This shaft carries one rotor of a toy quadcopter: 4,500 rpm, 0.63 N of thrust upward, 8.3 mN m, 10.5 at peak. Heights are from the lower face of the lower bearing.

- Two ball bearings, 3 mm bore, 2 mm wide, at 0 to 2 and 17 to 19. Their outer rings are pressed into a nylon mount that swells with damp, so the inner rings must not be clamped along the shaft.
- An acetal gear, bore 3.02, at -4.5 to 0. Its hub bears on the lower inner ring, and it drives the shaft.
- An acetal propeller adapter above, bore 2.45 from 19.4 up to a blind end at 25, which stops on the shaft.

A crash may push 15 N sideways at the blades, 34 mm up. The shaft enters the mount from below, with the gear already on it. We need 200,000 a year, and damp grass must not rust them.

Thrust pulls the shaft up through its gear, so it needs a head: 4.4 mm across and 0.9 mm thick, under the gear's hub. A headed pin at this volume is cold headed from C10C steel, then knurled and ground.

No seat is wider than the one below it, so everything goes on from the top. The gear passes over the ground journals, 2.985 mm, and grips a 3.08 mm knurled seat by 0.06 mm. Nickel plating keeps off rust, and even with it the journals are a slip fit in the inner rings. Between the bearings the shaft is ground to 2.5 mm.

The tip is also 2.5 mm, 0.05 mm tight in the adapter, and ends at 25 mm, so its end sets the adapter's height.

The weakest place is the tip's foot at 19.4 mm. The crash load gives 15 N x 14.6 mm = 219 N mm there, and 219/(π x 2.5³/32) = 143 MPa, about half of what cold-worked mild steel stands.

The part in FreeCAD (millimetres):

```python
"""Rotor shaft. The lower face of the lower bearing is at z = MOUNT_LOW, 39 mm above the origin."""

import FreeCAD as App
import Part
from FreeCAD import Vector

MOUNT_LOW = 39
TOWER_TOP = 58
SHAFT_D = 3
BEARING_WIDTH = 2
JOURNAL = SHAFT_D - 0.015  # as ground; with its nickel it is a slip fit in the inner rings
SHAFT_HEAD, SHAFT_TIP, SHAFT_TOP = (4.4, 0.9), 2.5, 64
GEAR_SEAT = 3.08
SEAT_TOP = 38.5
GEAR_LOW = 34.5
END_FLOAT = 0.4


def turned(profile):
    """A revolve of an outline in x and z."""
    points = [Vector(x, 0, z) for x, z in profile]
    face = Part.Face(Part.makePolygon(points + points[:1]))
    return face.revolve(Vector(0, 0, 0), Vector(0, 0, 1), 360)


def shaft_relief():
    """Between its journals the shaft is ground down to the size of its tip."""
    low, high = MOUNT_LOW + BEARING_WIDTH + 0.5, TOWER_TOP - BEARING_WIDTH - 0.5
    return [(JOURNAL / 2, low), (SHAFT_TIP / 2, low + 0.7), (SHAFT_TIP / 2, high - 0.7), (JOURNAL / 2, high)]


def shaft_profile(journal=JOURNAL, relief=()):
    head, seat, r, tip, step = SHAFT_HEAD[0] / 2, GEAR_SEAT / 2, journal / 2, SHAFT_TIP / 2, TOWER_TOP + END_FLOAT
    low = GEAR_LOW - SHAFT_HEAD[1]
    return [(0, low), (head - 0.25, low), (head, low + 0.25), (head, GEAR_LOW), (seat, GEAR_LOW), (seat, SEAT_TOP - 0.1), (r, SEAT_TOP), *relief, (r, step - 0.5),
            (tip, step), (tip, SHAFT_TOP - 0.4), (tip - 0.25, SHAFT_TOP), (0, SHAFT_TOP)]


shaft = turned(shaft_profile(relief=shaft_relief()))

result = shaft
Part.show(result)
```
